Two line drums on one servo must turn together, yet one has to click round the other by hand to take up slack. The part between them sits on four dogs, a cross with a 7 mm core and arms 3 mm wide that reach 5.2 mm from the axis, 1.8 mm high. Around it the upper drum has a ring of 24 inner teeth, 8.35 mm in radius at the tips and 8.95 at the roots, in a recess 2.4 mm deep. An M2 screw passes through the centre. Seen from above, the ring clicks round clockwise; its line pulls it back against the part with 0.29 N·m in use and 1.0 N·m if the servo stalls. The hand works indoors; 800 pieces a year.

The pawls must spring for each click but hold 1.0 N·m the other way, so they are straight struts loaded along their length and not as hooks in bending. Four of them, 6.7 mm from the axis and 1 x 2.4 mm in section, share the torque: 1,000 / (4 x 6.7) = 37 N each, or 16 MPa.

Their ends reach 8.85 mm, 0.1 mm short of the tooth roots. A slot frees each strut from the hub, 0.4 mm wide at the root and 0.9 mm at the free end, so the end can bend inward by the 0.7 mm that it takes to pass a tooth; a click strains it by an estimated 1.2 % at most.

Struts and hub are one flat PLA print, 2.4 mm thick. The layers then run along the struts, which bend without being pulled apart between layers. The cross-shaped pocket is 0.04 mm tight on the dogs, so the piece stays on while the upper drum is fitted.

CAD program (CadQuery, mm):

```python
"""Ratchet. Four pawls. Seen from above (+z), the upper drum clicks over them clockwise; its line pulls it back against their ends, and so along their length."""

import math
import cadquery as cq

PRESS = 0.04
DRUM_D = 7
DOG_W, DOG_R, DOG_H = 3, 5.2, 1.8  # four dogs drive the ratchet, with 22 MPa on their flanks at stall
RATCHET_T = 2.4
RATCHET_ROOT_R = 8.95
RATCHET_HUB = 5.3
PAWL_T, PAWL_LINE, PAWL_ROOT, PAWL_GAP, PAWL_PLAY = 1, 6.7, -3.4, 0.4, 0.1  # four straight struts: 16 MPa at stall, and a click strains them by under 1.2 %
CLEAR = {2: 2.4, 2.5: 2.9, 3: 3.4, 4: 4.5, 6: 6.6}


def polar(r, angle):
    return r * math.cos(math.radians(angle)), r * math.sin(math.radians(angle))


def span(size, middle=0):
    return middle - size / 2, middle + size / 2


def dogs(oversize=0):
    """A cross on the lower drum's core; its arms stand at 45 degrees to x and y."""
    arm = (
        cq.Workplane("XY")
        .rect(2 * DOG_R + oversize, DOG_W + oversize)
        .extrude(DOG_H)
        .edges("|Z")
        .fillet(0.6 + oversize / 2)
    )
    return (
        cq.Workplane("XY")
        .circle((DRUM_D + oversize) / 2)
        .extrude(DOG_H)
        .union(arm.rotate((0, 0, 0), (0, 0, 1), 45))
        .union(arm.rotate((0, 0, 0), (0, 0, 1), -45))
    )


PAWL_R = RATCHET_ROOT_R - PAWL_PLAY
PAWL_ANGLE = math.degrees(math.asin(PAWL_LINE / PAWL_R))  # where a pawl's end meets its tooth

(inner, outer), hub, tip = span(PAWL_T, PAWL_LINE), RATCHET_HUB, polar(PAWL_R, PAWL_ANGLE)
pawl = [(hub, hub), (PAWL_ROOT, inner - PAWL_GAP), (PAWL_ROOT, inner), (tip[0] * inner / PAWL_LINE, inner), tip,
        (tip[0] - 1.6, outer), (PAWL_ROOT - 0.5, outer), (-hub, inner)]

# each pawl's outline ends where the next one, a quarter turn on, begins
outline = []
for _ in range(4):
    outline += pawl
    pawl = [(-v, u) for u, v in pawl]

# the corners at the pawls' roots are the ones nearest the axis
root_r = math.hypot(PAWL_ROOT, inner) + 0.1

result = (
    cq.Workplane("XY")
    .polyline(outline)
    .close()
    .extrude(RATCHET_T)
    .edges("|Z")
    .filter(lambda e: math.hypot(e.Center().x, e.Center().y) < root_r)
    .fillet(0.15)
    .faces(">Z")
    .workplane(origin=(0, 0, 0))
    .hole(CLEAR[2])
    .cut(dogs(-PRESS))
)
```
